Design the vibrating blade of a cake cutter. It hangs under a booster and presses straight down through the cake.

The booster's end face is 38 across, with a 1/2-20 UNF thread on its axis and a stud 30 long, of which 15 is yours. This face is your datum. It moves 13 micrometres peak to peak at 20 kHz, driven by one 1,000 W converter. We want about 60 at the cutting edge, and the blade must resonate within 50 Hz of 20 kHz.

The cake fills a tray of 600 x 540 with a rim 40 high. Cuts run both ways, may start close to the rim, and end 0.5 over the base. Several strokes may make up one cut. Pressing force reaches 300 N. The blade touches food, is rinsed with water between cuts and must not shed any coating. Forty a year, plus spares.

Titanium takes the vibration with little loss and needs no coating. Unalloyed grade 2 is cheaper than Ti-6Al-4V but weaker in fatigue. A plain bar at 60 micrometres would see about 81 MPa, roughly half its limit.

Half a wave at 20 kHz is 4,780 / 40,000 = 120 mm. The stepped shape brings the height to 115 mm. The back is left long and ground down until the blade rings true.

The back is 36 mm thick, nearly the booster's 38, and the web 6.35 mm. This step raises the amplitude, and a 30 mm radius eases the stress across it. The thin part is 59 mm high, so it clears the 40 mm rim.

At 250 mm wide, three strokes cover either direction. So wide a blade would also vibrate sideways, so four 8 mm slots split it into strips 37 to 56 mm wide, each under a quarter wave.

It is milled from both sides. The edge is then ground with 7° bevels to a 0.2 mm land.

The part in CadQuery (millimetres):

```python
"""Blade. Lies flat, its back on y = 0 and its edge toward -y."""

import math
import cadquery as cq

PITCH = {12.7: 1.27}  # 12.7 is 1/2-20 UNF
BLADE_H = 115
STUD_D = 12.7
STUD_THREAD = 18
BLADE_W, BLADE_BACK, BLADE_SHOULDER, BLADE_R, BLADE_WEB, BLADE_LAND, BLADE_BEVEL = 250, 36, 30, 30, 6.35, 0.2, 7
BLADE_SLOT_XS, BLADE_SLOT_W, BLADE_SLOT = (-84, -32, 32, 84), 8, (-75, -20)


def tap(body, face, m, depth):
    """A blind thread, drilled two and a half pitches deeper."""
    body = body.faces(face).workplane(origin=(0, 0, 0)).hole(m, depth)
    return body.faces(face).workplane(origin=(0, 0, 0)).hole(round(m - PITCH[m], 1), depth + 2.5 * PITCH[m])


def blade_run_out():
    """How far down the blade its shoulder's radius reaches the web."""
    step = (BLADE_BACK - BLADE_WEB) / 2
    return BLADE_SHOULDER + math.sqrt(BLADE_R ** 2 - (BLADE_R - step) ** 2)


back, web, bevel = BLADE_BACK / 2, BLADE_WEB / 2, (BLADE_WEB - BLADE_LAND) / 2 / math.tan(math.radians(BLADE_BEVEL))
blade = (
    cq.Workplane("YZ")
    .moveTo(-BLADE_H, 0)
    .lineTo(-BLADE_H, BLADE_LAND / 2)
    .lineTo(bevel - BLADE_H, web)
    .lineTo(-blade_run_out(), web)
    .tangentArcPoint((-BLADE_SHOULDER, back), relative=False)
    .lineTo(0, back)
    .lineTo(0, 0)
    .mirrorX()
    .extrude(BLADE_W / 2, both=True)
)
slots = (
    cq.Workplane("XY")
    .pushPoints([(x, sum(BLADE_SLOT) / 2) for x in BLADE_SLOT_XS])
    .slot2D(BLADE_SLOT[1] - BLADE_SLOT[0] + BLADE_SLOT_W, BLADE_SLOT_W, 90)
    .extrude(back, both=True)
)
blade = blade.cut(slots)
blade = tap(blade, ">Y", STUD_D, STUD_THREAD)

result = blade
```
